This part carries the motors, idler wheels and platform of a small indoor tracked robot. Datum: centre of its top face; x along the tracks, y across, z up; floor at z -49.3 mm.

- Gearmotors: mounting faces at y -38 (shaft at x -57.5) and y +38 (x +57.5), z -20.5. Body 33 diameter, 41 long, running inward, its axis 7 from the shaft towards x 0. Boss 9 diameter. Two M3 threads: 16.2 towards x 0 and 9.2 up; 2.2 away and 9.2 down.
- Idler axles: feet seat at y -40 (x +57.5) and y +40 (x -57.5), z -20.5, on M4 screws, adjustable 1.5 either way along x. Pull 80 N at 65 from the middle plane.
- Four M3 pillars on top: x -63.5 and 19.5, y ±29, carrying 49 N.
- Tracks begin 45 from the middle plane.
- Floor clearance at least 10.
- Motor plugs, 5.8 x 2.54, pass up through the top, which also takes the owner's M3 screws.
- 2,000 a year.

All four wheel axes must stay true to each other, so I make one channel: 2 mm 5052-H32, laser-cut, bent twice and anodised. The inner bend radius is 2 mm, as tight as this alloy bears.

The channel is 142 x 80 mm. Each side has two legs 40 mm wide and 37.5 mm deep, which leaves 11.8 mm to the floor. Between them a 14 mm web stays and the rest is cut away to save mass.

A 9.2 mm hole locates each motor's boss. The idler's M4 screw sits in a 7 x 4.2 mm slot, which gives the 1.5 mm either way. The idler's pull twists its leg by 80 N x 26 mm = 2.1 N m. Across the slot and a spare hole beside it 29.8 mm of width remains: 3 x 2,080 / (29.8 x 2²) = 52 MPa in shear, about half of yield.

Slots 3.2 mm wide in the top take M3 screws wherever no motor lies close below, and the longest, 39 mm, let the plugs through.

The model, in FreeCAD:

```python
"""Frame. A channel with its top face on z = 0."""

import math
import FreeCAD as App
import Part
from FreeCAD import Vector

SHEET = 2                           # thickness of the frame's sheet
M3_CLEAR = 3.4
SPARE_HOLE = 3.2                    # holes and slots for the owner's M3 screws
PITCH, LINKS = 9.2, 42
TEETH = 17
WHEEL_BASE = (LINKS - TEETH) * PITCH / 2            # with the idler's axle in the middle of its slot
AXLE_X = WHEEL_BASE / 2
FRAME_L, FRAME_W = 142, 80
BEND_R = SHEET                      # the tightest bend that 5052 bears
LEG_W, LEG_DEPTH, LEG_CORNER = 40, 37.5, 4
WEB_DEPTH = 14                      # the flange between its legs
AXLE_DROP = 20.5                    # from the frame's top to the wheel axes
BOSS_HOLE = 9.2                     # it locates the gearmotor
AXLE_SLOT = (7, 4.2)                # the track's take-up, under the head of the idler's screw
LEG_HOLES = [(45.5, -AXLE_DROP), (38, -29)]
POST_X = (-63.5, 19.5)
POST_Y = 29
POSTS = [(x, y) for x in POST_X for y in (-POST_Y, POST_Y)]
CROSS_SLOT_X, CROSS_SLOT_STEP, CROSS_SLOTS = 35, 9.5, [39, 30, 22, 13]
SIDE_SLOT_X, SIDE_SLOT_Y, SIDE_SLOT_L = 42, 28, 31
FRAME_HOLES = [(-POST_X[0], POST_Y), (-POST_X[0], -POST_Y), (0, 9.5), (0, -9.5), (7, 26), (7, -20)]
MOTOR_OFFSET = 7
MOUNT_PCD = 26
MOUNT_ANGLE = 45
MOUNTS = [(MOTOR_OFFSET + r * math.cos(math.radians(MOUNT_ANGLE)), r * math.sin(math.radians(MOUNT_ANGLE))) for r in (MOUNT_PCD / 2, -MOUNT_PCD / 2)]


def slot(length, width, height, centre, angle=0):
    """A solid slot of the given overall length, standing on its centre point."""
    r = width / 2
    h = length / 2 - r
    outline = Part.Wire([
        Part.LineSegment(Vector(-h, -r, 0), Vector(h, -r, 0)).toShape(),
        Part.Arc(Vector(h, -r, 0), Vector(h + r, 0, 0), Vector(h, r, 0)).toShape(),
        Part.LineSegment(Vector(h, r, 0), Vector(-h, r, 0)).toShape(),
        Part.Arc(Vector(-h, r, 0), Vector(-h - r, 0, 0), Vector(-h, -r, 0)).toShape(),
    ])
    solid = Part.Face(outline).extrude(Vector(0, 0, height))
    solid.Placement = App.Placement(centre, App.Rotation(Vector(0, 0, 1), angle))
    return solid


def top_openings():
    cutters = [Part.makeCylinder(M3_CLEAR / 2, SHEET, Vector(x, y, -SHEET)) for x, y in POSTS]
    cutters += [Part.makeCylinder(SPARE_HOLE / 2, SHEET, Vector(x, y, -SHEET)) for x, y in FRAME_HOLES]
    for side in (-1, 1):
        for y in (-SIDE_SLOT_Y, SIDE_SLOT_Y):
            cutters.append(slot(SIDE_SLOT_L, SPARE_HOLE, SHEET, Vector(side * SIDE_SLOT_X, y, -SHEET)))
        for k, length in enumerate(CROSS_SLOTS):
            x = side * (CROSS_SLOT_X + k * CROSS_SLOT_STEP)
            cutters.append(slot(length, SPARE_HOLE, SHEET, Vector(x, 0, -SHEET), 90))
    return cutters


def flange_outline():
    """A flange seen from outside, its top at z = 0: two legs and the web between them."""
    end, leg = FRAME_L / 2, FRAME_L / 2 - LEG_W
    points = [(-end, 0), (-end, -LEG_DEPTH), (-leg, -LEG_DEPTH), (-leg, -WEB_DEPTH),
              (leg, -WEB_DEPTH), (leg, -LEG_DEPTH), (end, -LEG_DEPTH), (end, 0), (-end, 0)]
    profile = Part.Face(Part.makePolygon([Vector(x, -FRAME_W, z) for x, z in points]))
    solid = profile.extrude(Vector(0, 2 * FRAME_W, 0))
    corners = [e for e in solid.Edges if e.BoundBox.YLength > FRAME_W and e.CenterOfMass.z < -SHEET]
    return solid.makeFillet(LEG_CORNER, corners)


def flange_holes():
    """Seen from outside: the gearmotor's boss and M3 screws on the left, the slot for the idler's M4 screw on the right."""
    cutters = [Part.makeCylinder(BOSS_HOLE / 2, FRAME_W, Vector(-AXLE_X, -AXLE_DROP, 0))]
    for x, y in MOUNTS:
        cutters.append(Part.makeCylinder(M3_CLEAR / 2, FRAME_W, Vector(-AXLE_X + x, -AXLE_DROP + y, 0)))
    cutters.append(slot(*AXLE_SLOT, FRAME_W, Vector(AXLE_X, -AXLE_DROP, 0)))
    for x, y in LEG_HOLES:
        cutters.append(Part.makeCylinder(SPARE_HOLE / 2, FRAME_W, Vector(x, y, 0)))
    return Part.makeCompound(cutters)


def round_top(box, radius):
    """Round the two long top edges of a box."""
    top = box.BoundBox.ZMax
    edges = [e for e in box.Edges if e.BoundBox.XLength > FRAME_L / 2 and abs(e.CenterOfMass.z - top) < 0.01]
    return box.makeFillet(radius, edges)


outside = Part.makeBox(FRAME_L, FRAME_W, LEG_DEPTH, Vector(-FRAME_L / 2, -FRAME_W / 2, -LEG_DEPTH))
inside = Part.makeBox(FRAME_L, FRAME_W - 2 * SHEET, 2 * LEG_DEPTH,
                      Vector(-FRAME_L / 2, -FRAME_W / 2 + SHEET, -SHEET - 2 * LEG_DEPTH))
frame = round_top(outside, BEND_R + SHEET).cut(round_top(inside, BEND_R))
frame = frame.common(flange_outline()).removeSplitter()
frame = frame.cut(top_openings())

holes = flange_holes().rotated(Vector(0, 0, 0), Vector(1, 0, 0), 90)
for angle in (0, 180):
    side = holes.rotated(Vector(0, 0, 0), Vector(0, 0, 1), angle)
    frame = frame.cut(side.Solids)

result = frame.removeSplitter()
Part.show(result)
```
